A straight TIG torch rides beside a robot's last axis. This part joins it to the collision sensor.

- The sensor ends in a stem of 20 diameter and 20 length, with a 0.5 deep flat along one side. Seen from the nozzle, with the torch above the stem, the flat faces left. The flat must fix the angle.
- The torch barrel is 27 in diameter, parallel to the stem and 105 from it. Its collar is the stop.
- Along the torch, with the collar at 0, the stem's shoulder lies at 12 and the electrode's tip at 194.
- Another clamp sits on the barrel from 47 onward.
- The torch must come out and go back without losing its line, and both joints must open with a hex key.
- Load: up to 60 N at the torch, in any direction.
- Heat and spatter from the arc.
- 300 wanted each year.

Two parallel bores 105 apart decide whether the torch returns to its line, so both are bored in one set-up, in a piece milled from 6061-T6 bar. It stays bare: aluminium leads the arc's heat away, and spatter hardly sticks to it.

Each end is a split clamp with a 2 mm slit and M5 screws. The barrel gets 42 mm of length and two screws, because a long grip keeps it parallel. That stops 5 short of the next clamp. The stem is only 20 long, so its eye is 20 high with one screw, and starts at 12 where the shoulder is. An M5 set screw from the side bears on the stem's flat and fixes the angle.

A 20 × 20 bar joins them. The load bends it most at the electrode's tip, 105 across and 172 along from the eye's middle, so 202 away. The eye is the weakest place: 60 N there makes 12.1 N m, which over two 7 × 20 walls gives about 13 MPa. 6061-T6 yields at some 240.

CAD program (OpenSCAD, mm):

```openscad
// Torch arm.

$fn = 96;
eps = 0.01;

LEAD_IN = 0.5;
SCREW_D = 5;
CLEAR = 5.5;
HEAD_D = 10;

SHAFT_FLAT = 0.5;  // depth of a flat under a set screw
STEM_D = 20;
TORCH_AT = 105;
TORCH_D = 27;
SLIT = 2;
TORCH_BAR = [12, 32, 20];  // bottom, top, width
TORCH_BLOCK_H = 42;
EYE_W = 34;
BLOCK_W = 40;
EYE_END = [-26, 17];
BLOCK_ENDS = [TORCH_AT - 18, TORCH_AT + 32];

function unit(v) = v / norm(v);

// The arc of radius r that rounds corner p between its neighbours a and b.
function corner(a, p, b, r) =
    let (
        u = unit(a - p),
        v = unit(b - p),
        half = asin(norm(u - v) / 2),
        c = p + unit(u + v) * r / sin(half),
        from = p + u * r / tan(half) - c,
        start = atan2(from.y, from.x),
        sweep = (u.y * v.x - u.x * v.y > 0 ? 1 : -1) * (180 - 2 * half),
        n = ceil($fn * abs(sweep) / 360)
    )
    [for (i = [0:n]) c + r * [cos(start + sweep * i / n), sin(start + sweep * i / n)]];

// A polygon of [x, y, corner radius].
module rounded_polygon(points) {
    n = len(points);
    xy = [for (p = points) [p.x, p.y]];
    polygon([
        for (i = [0:n - 1])
            each corner(xy[(i + n - 1) % n], xy[i], xy[(i + 1) % n], points[i][2])
    ]);
}

module along_x(x0, x1, d) {
    translate([x0, 0, 0]) rotate([0, 90, 0]) cylinder(d = d, h = x1 - x0);
}

// Counterbore, clearance hole and thread for an M5 screw across a slit at x = 0.
module pinch(width, y, z) {
    translate([0, y, z]) {
        along_x(-width / 2 - eps, -11, HEAD_D);
        along_x(-width / 2 - eps, 0, CLEAR);
        along_x(0, width / 2 + eps, SCREW_D);
    }
}

// A bore down from z = 0, with a lead-in.
module seat(d, depth) {
    translate([0, 0, -depth - eps]) cylinder(d = d, h = depth + 2 * eps);
    translate([0, 0, -LEAD_IN])
        cylinder(r1 = d / 2, r2 = d / 2 + LEAD_IN + eps, h = LEAD_IN + eps);
}

module slit(y0, y1) {
    translate([-SLIT / 2, y0, -eps]) cube([SLIT, y1 - y0, TORCH_BLOCK_H + 2 * eps]);
}

module torch_arm_outline() {
    half = [
        [EYE_W / 2, EYE_END[0], 2],
        [EYE_W / 2, EYE_END[1], 9],
        [TORCH_BAR[2] / 2, EYE_END[1] + 10, 9],
        [TORCH_BAR[2] / 2, BLOCK_ENDS[0] - 4, 9],
        [BLOCK_W / 2, BLOCK_ENDS[0] + 12, 9],
        [BLOCK_W / 2, BLOCK_ENDS[1], 2]
    ];
    rounded_polygon(concat(
        half,
        [for (i = [len(half) - 1:-1:0]) [-half[i].x, half[i].y, half[i][2]]]
    ));
}

difference() {
    linear_extrude(TORCH_BLOCK_H) torch_arm_outline();

    // the bar is lower than the torch's clamp
    for (z = [[-eps, TORCH_BAR[0]], [TORCH_BAR[1], TORCH_BLOCK_H + eps]])
        translate([-BLOCK_W, BLOCK_ENDS[0] - 2 * TORCH_AT, z[0]])
            cube([2 * BLOCK_W, 2 * TORCH_AT, z[1] - z[0]]);

    translate([0, 0, TORCH_BAR[1]]) seat(STEM_D, TORCH_BAR[1] - TORCH_BAR[0]);

    // bears on the stem's flat, and clocks the arm
    translate([0, 0, (TORCH_BAR[0] + TORCH_BAR[1]) / 2])
        along_x(-EYE_W / 2 - eps, -STEM_D / 2 + SHAFT_FLAT, SCREW_D);

    translate([0, TORCH_AT, TORCH_BLOCK_H]) seat(TORCH_D, TORCH_BLOCK_H);

    pinch(EYE_W, -18, 22);
    for (z = [10, 32]) pinch(BLOCK_W, TORCH_AT + 22, z);

    slit(EYE_END[0] - eps, 0);
    slit(TORCH_AT, BLOCK_ENDS[1] + eps);
}
```
